A small quadcopter sits on a foam hovercraft hull, located by one hole 4.2 mm across and 3.5 mm deep, and this part gives the craft something to put in that hole. It sits under the battery bay and is fitted by hand from below: taking the underside of the craft's 1 mm floor as zero height, the bay's belly is 9.3 mm down, the feet are 14 mm down and must touch the ground first, and a circuit board hangs 3.2 mm up. The floor has two windows, each 8.6 mm wide, running from 14.7 to 16.65 mm either side of the hole's centre. Children will plug and unplug it often, and we need 200,000 a year.

A U-shaped strap in injection-moulded ABS passes under the bay and sends a leg up through each window. Barbs on the legs point inward and catch 0.55 mm of the floor's edge, with 0.12 mm of play above it. The windows leave 0.65 mm outside the legs, enough for them to spread as they go in. Over a free length of 10.4 mm and at 1.2 mm thick, that strains them by 1.5 × 1.2 × 0.55 / 10.4² = 0.9 %.

The legs end 2.6 mm up, 0.6 mm below the board. The peg is 4.2 mm at its root, tapers slightly for easy entry, and is bored 1.8 mm so that it moulds without a thick core. At 3.2 mm long it stops 0.3 mm above the feet's level.

A window at each end of the strap lets the mould reach up to the barb's underside, so the tool needs no slide.

The part in build123d (millimetres):

```python
"""Hull clip."""

import math
from functools import cache
from build123d import *

WALL = 1
DRAFT, FINE_DRAFT = 1, 0.6
LATCH_PLAY = 0.12  # behind every barb, so that it still drops in at 0.1 of moulding scatter
BAY_H = 8.3
BELLY_Z = -BAY_H - WALL
CLIP_L = 32
CLIP_W = 8.6
CLIP_T = 1.2
CLIP_WINDOW_W, CLIP_WINDOW_L = 5.6, 3.2
CLIP_BARB, CLIP_TOP_Z = 0.65, 2.6
PEG_D, PEG_BORE, PEG_L = 4.2, 1.8, 3.2  # ends 0.3 short of the pods' feet
UP = (0, 0, 1)


def lean(height, angle=DRAFT):
    return height * math.tan(math.radians(angle))


def profile(points, plane=Plane.XZ):
    """A closed outline, by default of radius and height."""
    with BuildSketch(plane) as sketch:
        Polygon(*points, align=None)
    return sketch.sketch


def panel(x0, x1, y0, y1, z, corner=0):
    """A level rectangle at height z."""
    with BuildSketch(Plane.XY.offset(z)) as sketch:
        with Locations(((x0 + x1) / 2, (y0 + y1) / 2)):
            Rectangle(abs(x1 - x0), abs(y1 - y0))
        if corner:
            fillet(sketch.vertices(), corner)
    return sketch.sketch


CLIP_BASE_Z, CLIP_HOOK_Z = BELLY_Z - CLIP_T, WALL + LATCH_PLAY
CLIP_INNER = CLIP_L / 2 - CLIP_T
CLIP_EASE = lean(CLIP_HOOK_Z - CLIP_BASE_Z, FINE_DRAFT)


@cache
def clip_window():
    """The front window of the strap, which runs up the leg to free its barb."""
    with BuildPart() as window:
        extrude(panel(-CLIP_WINDOW_W / 2, CLIP_WINDOW_W / 2, CLIP_INNER - CLIP_WINDOW_L, CLIP_INNER + CLIP_EASE, CLIP_BASE_Z),
                CLIP_HOOK_Z - CLIP_BASE_Z, dir=UP, taper=FINE_DRAFT)
    return window.part


with BuildPart() as clip:
    extrude(panel(-CLIP_W / 2, CLIP_W / 2, CLIP_INNER - CLIP_EASE, CLIP_L / 2 + CLIP_EASE, CLIP_BASE_Z), CLIP_TOP_Z - CLIP_BASE_Z, dir=UP, taper=FINE_DRAFT)
    root, tip = CLIP_INNER + 0.3, CLIP_INNER - CLIP_BARB
    barb = [(root, CLIP_HOOK_Z), (tip, CLIP_HOOK_Z), (tip, CLIP_HOOK_Z + 0.4), (CLIP_INNER + 0.1, CLIP_TOP_Z), (root, CLIP_TOP_Z)]
    extrude(profile(barb, Plane.YZ), CLIP_WINDOW_W / 2 - 0.3, both=True)
    mirror(about=Plane.XZ)
    extrude(panel(-CLIP_W / 2, CLIP_W / 2, -CLIP_INNER, CLIP_INNER, CLIP_BASE_Z), CLIP_T, dir=UP, taper=FINE_DRAFT)
    add([clip_window(), clip_window().mirror(Plane.XZ)], mode=Mode.SUBTRACT)

    # The peg that plugs into the hull
    outer, bore, end, ease = PEG_D / 2, PEG_BORE / 2, CLIP_BASE_Z - PEG_L, lean(PEG_L)
    revolve(profile([(bore - ease, CLIP_BASE_Z), (outer, CLIP_BASE_Z), (outer - ease, end + 0.3), (outer - ease - 0.3, end), (bore, end)]), Axis.Z)

result = clip.part
```
